This part closes the outside of the left wheel module of a robot vacuum cleaner, covers the wheel and carries the outer end of its swing arm. Measure x forward and z up from the axle, and w outward from the robot's middle.

The module's housing ends at w 134.5 with a rim from x −86.6 to 46.4 and z −24.7 to 34.6, and has screw bosses at (−79, 28) and (39.5, 28). The arm's 8 mm pivot pin stands at (−63, 0), up to w 137. The tyre, 76 mm across, spans w 135.3 to 149.3, leans out by up to 1.9 mm and swings down 19 degrees about the pivot. Chassis bosses with screw holes stand at x 47.5 and −49.5, w 141.5, with tops at z −8. The body's shell leaves w 154.5 above, but only 152 at x −43, z −24. The wheel pushes up with 21 N and the arm's spring pulls 35 N. The air is dusty; 100,000 a year.

A 2 mm plate closes the housing's rim, and a hood about 2 mm thick grows from it over the tyre. The hood is stretched downward and 4.4 mm to the rear, because the wheel moves back as it drops. It clears the tread by about 1.5 mm with the wheel up, and by about 0.7 mm at the rear with the wheel hanging. It clears the tyre's face by 2.4 mm, more than the 1.9 mm of lean. Its lower rear corner is notched to miss the shell.

The hood alone does not keep dust out of the body. Above the housing's top, at z 34.6, it is open toward the robot's middle: a gap about 39 mm long and up to 5 mm high, right beside the tread. The hood can't have a wall there, because it slides on over the tyre from outside, and the tread stands 3.4 mm higher than the housing. So the housing's designer is asked for a 2 mm flange on the housing's top, at w 132.5 to 134.5, that follows the hood's outline up to z 41.6. The hood's flat edge meets it at w 134.5. Under the flange, the housing's top must fall by 0.6 degrees toward the robot's middle, so that the flange leaves the mould without a slide. Without this flange, the wheel throws dust into the body.

The pivot pin runs in an 8.3 mm hole in the plate. Even with spring and wheel both on it, the pressure is 56 N / (8 × 2 mm²) = 3.5 MPa, which suits ABS.

Two feet reach out to the chassis bosses, almost in line with the tyre's middle, so the wheel's load goes down beside it. Their screw slots are open outward, so they don't fight the housing over position.

It is injection moulded and parted at the plate. The hood, feet and holes all draw along w.

The part in CadQuery (millimetres):

```python
"""Left wheel arch. x points forward and y up from the axle; z points inward, so w is -z. It is drawn as the right one, then mirrored."""

import math
import cadquery as cq

DRAFT = 0.6  # degrees, inside the hood and at its lower edge
CLEAR = 3.2
FLOOR, FLOOR_T = 10, 3
FLOOR_TOP = FLOOR + FLOOR_T
WHEEL_D = 76
AXLE_Z = WHEEL_D / 2
PINION_TEETH = 12
GEAR_TEETH = 48
WHEEL_MODULES = (0.6, 0.7, 0.8)
GEAR_X = [-sum(WHEEL_MODULES[k:]) * (PINION_TEETH + GEAR_TEETH) / 2 for k in range(3)]  # motor, first and second gear
PIVOT_X = GEAR_X[0]
HOUSING_W = (115.5, 134.5, 153.5)
WHEEL_WELL_W = HOUSING_W[2] - 1.8  # the inside of the hood's face leaves the tyre room to lean out
HOUSING_SCREWS = [(-79, 28), (39.5, 28)]
ARCH_EARS = (47.5, -49.5)
ARCH_EAR_W = 141.5
EAR_V = -8
EAR_T = 2.2


def hull(workplane, a, b):
    """Round two circles (x, y, r), with tangents between them."""
    (ax, ay, ra), (bx, by, rb) = a, b
    along = math.atan2(by - ay, bx - ax)
    spread = math.acos((ra - rb) / math.hypot(bx - ax, by - ay))

    def on(circle, angle):
        x, y, r = circle
        return x + r * math.cos(angle), y + r * math.sin(angle)

    return (
        workplane.moveTo(*on(a, along + spread))
        .threePointArc(on(a, along + math.pi), on(a, along - spread))
        .lineTo(*on(b, along - spread))
        .threePointArc(on(b, along), on(b, along + spread))
        .close()
    )


def slope(degrees):
    return math.tan(math.radians(degrees))


HOUSING_FOOT = FLOOR_TOP + 0.3 - AXLE_Z


def module_foot(x, reach, w0, w1):
    way = math.copysign(1, x)
    return (
        cq.Workplane(origin=(x + way * (4.2 - reach) / 2, EAR_V + EAR_T / 2, w0))
        .rect(reach + 4.2, EAR_T + 0.04)
        .extrude(w1 - w0, taper=0.5)
    )


def arch_plan(z, inset):
    """The hood's outline; the flange asked for on the housing's top must follow it, to close the hood's inner side."""
    r = WHEEL_D / 2 + 3.6 - inset
    return hull(cq.Workplane(origin=(0, 0, z)), (0, 0, r), (-4.4, -40, r + 0.5)).val()


def arch_stack(*levels):
    """A solid through (height, inset) levels of the hood's outline."""
    return cq.Workplane(obj=cq.Solid.makeLoft([arch_plan(z, inset) for z, inset in levels], True))


def make_wheel_arch_right():
    _, w1, w2 = HOUSING_W
    arch = (
        cq.Workplane(origin=(0, 0, w1))
        .polyline([
            (PIVOT_X - 9, HOUSING_FOOT),
            (46.4, HOUSING_FOOT),
            (46.4, 34.6),
            (PIVOT_X - 23.6, 34.6),
            (PIVOT_X - 23.6, -9),
        ])
        .close()
        .extrude(2)
        .edges("|Z").edges("<X").edges("<Y").fillet(12)
        .edges("|Z and >Y").fillet(5)
        .faces(">Z").workplane(origin=(0, 0, 0))
        .pushPoints(HOUSING_SCREWS).hole(CLEAR)
        .pushPoints([(PIVOT_X, 0)]).hole(8.3)
    )
    arch = arch.union(arch_stack((w1, 0), (w2 - 2, 0.2), (w2, 1.6)))

    for x in ARCH_EARS:
        slot = hull(
            cq.Workplane("XZ", origin=(0, EAR_V + 3, 0)),
            (x, ARCH_EAR_W, CLEAR / 2),
            (x, ARCH_EAR_W + 9, CLEAR / 2 + 0.1),
        ).extrude(4)
        arch = arch.union(module_foot(x, 9, w1 + 1, ARCH_EAR_W + 4)).cut(slot)

    well_depth = WHEEL_WELL_W - (w1 - 1)
    arch = arch.cut(arch_stack((w1 - 1, 1.9), (WHEEL_WELL_W, 1.9 + well_depth * slope(DRAFT))))

    lower_edge = HOUSING_FOOT + 1.2 + 0.05
    below = (
        cq.Workplane("YZ")
        .polyline([
            (-99, w1 - 1),
            (lower_edge, w1 - 1),
            (lower_edge + (w2 - w1 + 2) * slope(DRAFT), w2 + 1),
            (-99, w2 + 1),
        ])
        .close()
        .extrude(99, both=True)
    )
    arch = arch.cut(below)

    # the lower rear corner clears the body's shell
    z0 = WHEEL_WELL_W - 0.2
    height = w2 + 1 - z0
    grow = height * slope(5)
    small = cq.Sketch().rect(12, 4.5).vertices().fillet(1)
    large = cq.Sketch().rect(12 + 2 * grow, 4.5 + 2 * grow).vertices().fillet(1 + grow)
    corner = (
        cq.Workplane(origin=(-44, HOUSING_FOOT + 2.25, z0))
        .placeSketch(small, large.moved(cq.Location(cq.Vector(0, 0, height))))
        .loft(ruled=True)
    )
    return arch.cut(corner)


result = make_wheel_arch_right().mirror("XY")
```
